Around the electronics plate of an outdoor robot there is an open gap to the plastic shell, and wheel spray must not come up through it. A pair of these closes it, 400 a year. Lengths count rearward from midway between the front and rear axles, which is 10 mm behind the plate's middle. On each side the plate's edge runs through (-402, 122), (-340, 176), (324, 176) and (382, 108) mm. Just above the plate the shell's inside is at -421 in front, or -411 at a sloping recess for each lamp, 389 behind and 183 to the side, but 193 from about -150 to 90; the sides lean out by up to 11° going up, and by 18° on a short stretch near -160. The shell goes on last, from outside. Brackets 34 mm wide stand on the plate at -305, -180 and 190, up to 170 mm off centre. A 100 mm bracket closes the middle of the front. A 116 mm plate on the shell's inside at -268 and a 76 mm stay in the middle of the rear take up some of the gap. A screw head stands at (345, 136).

The gap varies from 7 to about 19 mm, and the shell has to close on it blind, so the seal must be soft. Closed-cell foam, 6 mm thick, is laser cut flat and glued on top of the plate with a 10 mm lap.

Its outer edge follows the shell's inside at the narrowest level and stands 2.8 mm proud of it. Where the wall leans out by 11°, it moves away by 1.2 mm over the foam's thickness, so 1.6 mm of press remains at the top. The short stretch at 18° keeps 0.9 mm, and at the lamp recesses only the lower 2.5 mm of the foam presses.

The edge steps back where the plate and the stay lie inside the shell, so that the foam isn't crushed there. It stands 1.8 mm proud of both. The 116 mm plate leans out by 11° with the shell's side, so only 0.6 mm of press remains there at the foam's top. Slots 36 mm wide let it pass the three brackets, and a half-round notch clears the screw head.

Each piece is one half of the ring, from beside the front bracket to the middle of the rear. Foam has no right side, so one shape turned over serves left and right, and no full ring has to be cut from one large sheet.

The part in CadQuery (millimetres):

```python
"""Bay skirt."""

import math
import cadquery as cq

TUB_Y = 140
SIDE_T = 8
TOP_Z = 322
TOP_T = 4
DECK_Z = TOP_Z + TOP_T
TOP_OUTLINE = [(-402, 0), (-402, 122), (-340, 176), (324, 176), (382, 108), (382, 0)]
TOP_SCREWS_X = [-345, -240, -100, 100, 240, 345]
SKIN = 3
CREASE = [(-462, 0, 384), (-462, 55, 384), (-432, 132, 390), (-335, 200, 398), (330, 200, 398), (392, 128, 398), (392, 0, 398)]
FLANK_LEAN = [24, 22, 20, 11, 8, 0]
NOSE_X = CREASE[3][0]
CREASE_Y = CREASE[3][1]
CREASE_Z = CREASE[3][2]
TAIL_END = CREASE[5][0]
CHIN = [(-424, 0, 270), (-424, 55, 270), (-416, 124, 270), (-352, 180, 270)]
JOWL_BEVEL = 0.6
DOOR_LEAN, DOOR_FRONT, DOOR_REAR = 3, [(-198, 200, 398), (-105, 193, 265), (-150, 174, 265)], [(128, 200, 398), (60, 193, 265), (120, 174, 265)]
EYE, EYE_FLOOR, EYE_DRAFT, EYE_RIM_R = [(68, 322), (88, 322), (110, 290), (86, 270)], -411, 42, 6
SHOULDER_SCREWS_X = [-305, -180, 190]
BRACKET_W = 34
BRACKET_T, NOSE_BRACKET_W, NOSE_FOOT_X = 2, 100, -376
TAIL_STAY_L = 76
SKIRT_T, SKIRT_LAND, SKIRT_PRESS = 6, 10, 2.8  # the foam between top plate and shell: its thickness, its lap on the plate, and how far the shell presses it
LINER = (116, 28)
LINER_AT = (-268, 340)


def block(size, centre):
    return cq.Workplane("XY").box(*size).translate(centre)


def facet(a, b, lean):
    """The plane through the edge a-b of the right half. It leans inward above the edge (lean > 0) or below it (lean < 0)."""
    a, b = cq.Vector(*a), cq.Vector(*b)
    out = cq.Vector(a.y - b.y, b.x - a.x, 0).normalized()
    normal = (b - a).cross(cq.Vector(0, 0, math.copysign(1, lean)) - out * math.tan(math.radians(abs(lean))))
    return cq.Plane(a, b - a, normal if normal.dot(out) > 0 else normal * -1)


def facet_through(a, b, c):
    a, b, c = cq.Vector(*a), cq.Vector(*b), cq.Vector(*c)
    normal = (b - a).cross(c - a)
    return cq.Plane(a, b - a, normal if normal.y > 0 else normal * -1)


def eased(a, b, depth):
    """The plane that takes so much off the edge between two others."""
    edge = a.zDir.cross(b.zDir)
    across = edge.cross(a.zDir)
    point = a.origin + across * (b.zDir.dot(b.origin - a.origin) / b.zDir.dot(across))
    normal = (a.zDir + b.zDir).normalized()
    return cq.Plane(point - normal * depth, edge, normal)


def facets(points, leans):
    return [facet(a, b, lean) for a, b, lean in zip(points, points[1:], leans)]


def faceted(planes, inset=0):
    """A block trimmed to what lies behind all the planes."""
    part = block((1100, 400, 200), (0, 100, 300))
    for plane in planes:
        part = part.cut(cq.Workplane(plane).workplane(offset=-inset).rect(3000, 3000).extrude(2000))
    return part


FLANK = facets(CREASE, [-lean for lean in FLANK_LEAN])
CHEEK = facets(CHIN, [0, 0, 0])
DOOR = facet(*CREASE[3:5], -DOOR_LEAN)


def body_skin(inset=0):
    """The right side of the black body around the deck; with an inset, the room inside it."""
    eye = [cq.Vector(EYE_FLOOR, *p) for p in EYE]
    eye_walls = [
        cq.Plane(a, b - a, (b - a).cross(cq.Vector(-1, 0, 0)).normalized() + cq.Vector(math.tan(math.radians(EYE_DRAFT)), 0, 0))
        for a, b in zip(eye, eye[1:] + eye[:1])
    ]
    eye_walls.append(cq.Plane((EYE_FLOOR, 0, 0), (0, 1, 0), (1, 0, 0)))
    jowl = facet((NOSE_X - 60, CREASE_Y - 2, CREASE_Z), CREASE[3], -FLANK_LEAN[3])  # draft
    door = [DOOR, facet_through(*DOOR_FRONT), facet_through(*DOOR_REAR)]
    skin = (
        faceted([*CHEEK, jowl, eased(CHEEK[2], jowl, JOWL_BEVEL), *FLANK[3:]], inset)
        .union(faceted([*CHEEK, *door, *FLANK[4:]], inset))
        .cut(faceted(eye_walls, -inset))
    )
    # the rear and lower edges of the eye's rim
    rim = skin.edges(cq.selectors.BoxSelector((-422, 88, 250), (-412, 120, 330))).filter(lambda e: e.Length() > 30)
    return rim.fillet(EYE_RIM_R - inset)


def make_bay_skirt():
    """One half. It starts beside the chin bracket, which shuts the floor at the nose, and runs round to the middle of the tail."""
    skin = body_skin(SKIN).val()
    room, *higher = (
        skin.intersect(cq.Face.makePlane(2000, 2000, (0, 0, z), (0, 0, 1))).moved(cq.Location(cq.Vector(0, 0, -z)))
        for z in (DECK_Z, DECK_Z + SKIRT_T / 2, DECK_Z + SKIRT_T)
    )
    for level in higher:
        room = room.intersect(level)
    outline = room.clean().Faces()[0].outerWire().offset2D(SKIRT_PRESS, "arc")

    floor = (
        cq.Workplane("XY")
        .polyline([*TOP_OUTLINE[1:-1], *((x, -y) for x, y in TOP_OUTLINE[-2:0:-1])])
        .close()
        .offset2D(-SKIRT_LAND, "intersection")
        .extrude(SKIRT_T, both=True)
    )
    lean = math.radians(FLANK_LEAN[3])
    liner_y = CREASE_Y - (CREASE_Z - DECK_Z) * math.tan(lean) - (SKIN + BRACKET_T) / math.cos(lean)
    tail_stay_x = TAIL_END - SKIN - BRACKET_T / 2

    skirt = (
        cq.Workplane("XY")
        .add(outline)
        .toPending()
        .extrude(SKIRT_T / 2, both=True)
        .cut(floor)
        .cut(block((1200, 400, 2 * SKIRT_T), (0, -200, 0)))
        .cut(block((100, NOSE_BRACKET_W, SKIRT_T), (NOSE_FOOT_X, 0, 0)))
        .cut(block((LINER[0], 20, SKIRT_T), (LINER_AT[0], liner_y + SKIRT_PRESS - 1 + 10, 0)))
        .cut(block((20, TAIL_STAY_L, SKIRT_T), (tail_stay_x + SKIRT_PRESS - 2 + 10, 0, 0)))
    )
    for x in SHOULDER_SCREWS_X:
        skirt = skirt.cut(block((BRACKET_W + 2, 8, SKIRT_T), (x, TOP_OUTLINE[2][1] - SKIRT_LAND, 0)))
    screw = cq.Workplane("XY").center(TOP_SCREWS_X[-1], TUB_Y - SIDE_T / 2).circle(10 / 2).extrude(7, both=True)
    return skirt.cut(screw)


result = make_bay_skirt()
```
